Job: hold the bearings of a driven wheel's axle, so that the gearbox behind it sees torque only. All distances run along the axle from the rail's middle plane.

The rail's edge is at 34. The wheel's hub, 22 in diameter, ends at 38. Two 6002 bearings (15 x 32 x 9) follow side by side from there, pressed on the axle. At 80 stands a 12 mm plate with a 40 bore, of which the motor's pilot takes the far 3 mm. Four M5 x 45 screws on a 52 circle must go from this piece through the plate, about 10 mm into the motor.

On some carriages an 8 mm arm with a 42.1 bore swings on the outside, between 44 and 52, and must be kept from sliding toward the rail.

The wheel pushes up with 300 N at 21. Damp tunnel; 200 a year.

The wheel overhangs its bearings, whose centres are at 42.5 and 51.5. The far one takes 300 x 21.5/9 = 717 N and the near one 1,017 N, which 6002s bear easily. Both seats are one 32 mm bore, cut in one setting, so they are in line. A 27 mm lip stops the bearings on the wheel side and a circlip groove holds them on the other.

The piece is round, so it is turned from 6061-T6 bar and then drilled. It starts at 35, 1 mm clear of the rail. The nose is 42 in diameter, as a journal for the arm. Its circlip groove still leaves 3.75 mm of wall over the bearing bore.

From 52 to 80 the body is 64 in diameter. The screw heads sink 5.5 mm into it in 9 mm counterbores, which pass the nose by 0.5 mm. A 5 mm pilot enters the plate.

The part in CadQuery (millimetres):

```python
"""Axle housing. z = 0 is its end by the rail, 35 from the rail's middle plane, and z runs toward the motor."""

import cadquery as cq

CLEAR = {3: 3.4, 4: 4.5, 5: 5.5, 6: 6.6}
LEAD_IN = 0.5
WHEEL_BEARING = (15, 32, 9)  # 6002
FRAME_NEAR = 80
GEAR_PILOT = 40
GEAR_PCD = 52
HOUSING_IN, HOUSING_STEP, HOUSING_NOSE, HOUSING_D = 35, 52, 42, 64
BEARING_AT, BEARING_LIP = 38, 27
CLIP_32 = (33.7, 1.3)
CLIP_42 = (39.5, 1.85)
ODOMETER_ARM_T = 8
ODOMETER_AT = HOUSING_STEP - ODOMETER_ARM_T


def disc(d, z0, z1):
    return cq.Workplane("XY", origin=(0, 0, z0)).circle(d / 2).extrude(z1 - z0)


_, seat, width = WHEEL_BEARING
step, face, lip = HOUSING_STEP - HOUSING_IN, FRAME_NEAR - HOUSING_IN, BEARING_AT - HOUSING_IN
clip, arm = lip + 2 * width, ODOMETER_AT - HOUSING_IN - 0.1

nose = disc(HOUSING_NOSE, 0, step).faces("<Z").edges().chamfer(LEAD_IN)
flange = disc(HOUSING_D, step, face).faces("<Z").edges().chamfer(LEAD_IN)
pilot = (
    cq.Workplane("XY", origin=(0, 0, face))
    .circle((GEAR_PILOT - 0.03) / 2)
    .circle(seat / 2)
    .extrude(5)
    .faces(">Z")
    .edges()
    .chamfer(LEAD_IN)
)
clip_groove = (
    cq.Workplane("XY", origin=(0, 0, arm - CLIP_42[1]))
    .circle(HOUSING_NOSE / 2)
    .circle(CLIP_42[0] / 2)
    .extrude(CLIP_42[1])
)

housing = (
    nose.union(flange)
    .cut(disc(BEARING_LIP, 0, lip))
    .cut(disc(seat, lip, face))
    .union(pilot)
    .cut(disc(CLIP_32[0], clip, clip + CLIP_32[1]))
    .cut(clip_groove)
)

bolt_face = cq.Workplane(cq.Plane(origin=(0, 0, step), xDir=(1, 0, 0), normal=(0, 0, -1)))
result = (
    housing.copyWorkplane(bolt_face)
    .polarArray(GEAR_PCD / 2, 45, 360, 4)
    .cboreHole(CLEAR[5], 9, 5.5, depth=face - step)
)
```
